- Side wall of a demolition grapple's jaw. It keeps rubble in and stiffens the shell.
- Datum: the jaw's pivot axis, x outward, y up, jaw partly open.
- Shell: outer face of radius 326 mm round (-98, -144), from 36.5° down to -28°. It butts against the cheek's inner face.
- Cutting edge: a straight bar, 12.7 mm thick and 108 mm long, carries on from the shell to a tip at (142, -394). Inside, a 30° bevel thins it to 3 mm at the tip. It runs past the cheek.
- Cross tube: its end is 52 mm in diameter, at (69, 4).
- Optional side plates: M8 screws at (187, -53), (197, -187) and (149, -308).
- To shut, the jaw turns 40.5° inward. The other jaw then meets it at a plane 149 mm inward of the pivot.
- Scrapes on concrete and steel. 1,200 a year.

Scraping decides the material: 8 mm wear steel of 450 HB, laser cut flat and welded on with preheat.

The outer edge follows the shell's outer face, so the cheek covers the end of the shell and a fillet weld fits in the corner. Lower down it rests on the inside of the cutting edge, and stops 8 mm short of the tip. With the jaws shut that leaves more than 4 mm to the meeting plane, so new cutting edges touch first and the cheeks don't hold them apart. Once the edges have worn back by about 6.5 mm, the cheeks' tips meet first and must be ground back too.

At the top a 40 mm radius wraps the cross tube, with a 52.2 mm hole that slips over its stepped end. That leaves a band of about 14 mm round the weld. The plate ends there and doesn't reach the pivot.

The inner edge runs in wide curves, with radii of 85 to 330 mm, so it has no sharp inside corner where a crack could start. The outer edge does have a square one, at (181, -293), where it steps in 9.5 mm round the upper end of the cutting edge. The weld must run round that corner without a start or a stop there. Three 9 mm holes take the side plates' screws.

CAD program (CadQuery, mm):

```python
"""Cheek."""

from math import acos, atan2, cos, degrees, hypot, radians, sin, tan
import cadquery as cq

PLATE_6 = 6.35
PLATE_8 = 7.94
PLATE_13 = 12.7
SLIP = 0.2  # between a cut hole and what is welded into it


def polar(r, angle, centre=(0, 0)):
    return centre[0] + r * cos(radians(angle)), centre[1] + r * sin(radians(angle))


TUBE_AT = (69, 4)
TUBE_END_D = 52
SHELL_AT, SHELL_R, SHELL_TOP, SHELL_END = (-98, -144), 326, 36.5, -28
EDGE_W = 108
EDGE_LAND = 3
EDGE_BEVEL = 30
NOSE_R = 40
CHEEK_BENDS = [((123, -323), 170), ((173, -193), 330), ((165, -38), 85)]  # corners of the inner edge, with their radii
CHEEK_TIP = 8, 3  # distance from the cutting edge's tip, width
CHEEK_HOLES, CHEEK_HOLE_D = [(187, -53), (197, -187), (149, -308)], 9  # for bolt-on side plates


def tangent_point(point, centre, r, hand):
    """Where a line from a point touches a circle, on one hand of it."""
    dx, dy = point[0] - centre[0], point[1] - centre[1]
    return polar(r, degrees(atan2(dy, dx) + hand * acos(r / hypot(dx, dy))), centre)


EDGE_OUT = SHELL_R + (PLATE_13 - PLATE_6) / 2  # the cutting edge is butt-welded to the middle of the shell
BEVEL_L = (PLATE_13 - EDGE_LAND) / tan(radians(EDGE_BEVEL))


def on_edge(from_tip, inward):
    """A point of the cutting edge's section, from its tip and its outer face."""
    return polar(EDGE_W - from_tip, SHELL_END - 90, polar(EDGE_OUT - inward, SHELL_END, SHELL_AT))


top, heel = polar(SHELL_R, SHELL_TOP, SHELL_AT), polar(SHELL_R, SHELL_END, SHELL_AT)
on_bevel = EDGE_LAND + CHEEK_TIP[0] * tan(radians(EDGE_BEVEL))
under, over = tangent_point(CHEEK_BENDS[-1][0], TUBE_AT, NOSE_R, -1), tangent_point(top, TUBE_AT, NOSE_R, 1)

cheek = (
    cq.Workplane("XY")
    .moveTo(*top)
    .threePointArc(polar(SHELL_R, 0, SHELL_AT), heel)
    .polyline(
        [
            heel,
            on_edge(EDGE_W, PLATE_13),
            on_edge(BEVEL_L, PLATE_13),
            on_edge(CHEEK_TIP[0], on_bevel),
            on_edge(CHEEK_TIP[0], on_bevel + CHEEK_TIP[1]),
            *[p for p, r in CHEEK_BENDS],
            under,
        ]
    )
    .threePointArc(polar(NOSE_R, 180, TUBE_AT), over)
    .close()
    .extrude(PLATE_8)
)
for corner, r in CHEEK_BENDS:
    cheek = cheek.edges("|Z").edges(cq.selectors.NearestToPointSelector((*corner, PLATE_8 / 2))).fillet(r)

holes = (
    cq.Workplane("XY")
    .pushPoints([TUBE_AT])
    .circle((TUBE_END_D + SLIP) / 2)
    .pushPoints(CHEEK_HOLES)
    .circle(CHEEK_HOLE_D / 2)
    .extrude(PLATE_8)
)

result = cheek.cut(holes)
```
